Tiles of 10 x 10 x 4 mm slide down eight lanes at 30° and turn level just before a suction cup lifts them one by one. The tile behind must not ride up with the one that leaves; this part prevents it.

Datum: the lower edge of the lanes' flat top, with distances along the slope.
- The waiting tile's rear top edge lies 9.7 mm downhill of the datum and 0.7 mm above the top's plane.
- A cup of 9 mm diameter comes straight down on that tile's middle.
- Fixing points: x = ±60, 12 mm uphill, on ridges 9.4 mm wide, with 2.3 mm pilot holes for 2.9 mm tapping screws.
- Loose pushers in the lanes stop against this part's uphill edge, at 32.5 mm.
- Identical units stand side by side at 160 mm pitch.
- Glass rubs on it all day. 160 a year.

The tiles change from 30° to level under this part, so a flat strip that reached as far would end below the top of the level tiles and jam them. One bend solves it: the front 6 mm or so tilt up by 15° from the slope, halfway between lane and level.

That nose ends 0.7 mm behind the waiting tile at its nearest corner. The second tile is therefore held down from just behind its front edge, while the first lifts freely and the cup passes with over 1 mm to spare.

The strip is 1 mm 304, cut by laser and bent; stainless needs no coating for the glass to wear off. Its flat part runs from 2 mm downhill of the datum to 32.5 mm uphill, where the square edge stops the pushers. Two 3.2 mm holes lie over the ridges, so no screw enters a lane. At 159.6 mm wide it leaves 0.4 mm to its neighbour.

CAD program (build123d, mm):

```python
"""Lane cover. Its nose follows the tiles' turn to level and holds the second tile down; it ends 0.7 behind the tile that is picked."""

import math
from build123d import *

CLOSE_M3 = 3.2
LANES = 8
LANE_PITCH = 20
SLOPE = 30
BANK_SCREW_X = 60
BANK_PITCH = LANES * LANE_PITCH
BANK_W = BANK_PITCH - 0.4
LANE_COVER_T = 1
LANE_COVER_KNEE = -2
LANE_COVER_END = 32.5
LANE_COVER_NOSE = 6.2
LANE_COVER_SCREW = 12
X, Y, Z = Vector(1, 0, 0), Vector(0, 1, 0), Vector(0, 0, 1)
UNDER = (Align.CENTER, Align.CENTER, Align.MAX)
CUT = Mode.SUBTRACT
BOTH = (-1, 1)


def at(origin, z=Z, x=None):
    """A place whose z axis points along z."""
    return Location(Plane(origin, x_dir=x or (Y if abs(z.X) > 0.9 else X), z_dir=z))


def drill(spots, out, d, depth, point=False):
    """Holes in a face that looks along out; point adds the 118 degree tip."""
    with Locations(*[at(spot, out) for spot in spots]):
        Cylinder(d / 2, depth, align=UNDER, mode=CUT)
        if point:
            with Locations((0, 0, -depth)):
                Cone(0, d / 2, 0.3 * d, align=UNDER, mode=CUT)


def bent(points, t, plane, span):
    """Sheet of thickness t along a middle line, bent at an inner radius of t, from span[0] to span[1] off the plane."""
    with BuildSketch(plane.offset(span[0])) as section:
        with BuildLine():
            FilletPolyline(*points, radius=1.5 * t)
        trace(line_width=t)
    extrude(section.sketch, span[1] - span[0], dir=plane.z_dir)


LANE_COVER_SCREWS = [(k * BANK_SCREW_X, LANE_COVER_SCREW) for k in BOTH]

middle, turn = LANE_COVER_T / 2, math.radians(SLOPE / 2)
nose = (LANE_COVER_KNEE - LANE_COVER_NOSE * math.cos(turn), middle + LANE_COVER_NOSE * math.sin(turn))
with BuildPart() as cover:
    bent([nose, (LANE_COVER_KNEE, middle), (LANE_COVER_END, middle)], LANE_COVER_T, Plane.YZ, (-BANK_W / 2, BANK_W / 2))
    drill([(x, y, LANE_COVER_T) for x, y in LANE_COVER_SCREWS], Z, CLOSE_M3, LANE_COVER_T)

result = cover.part
```
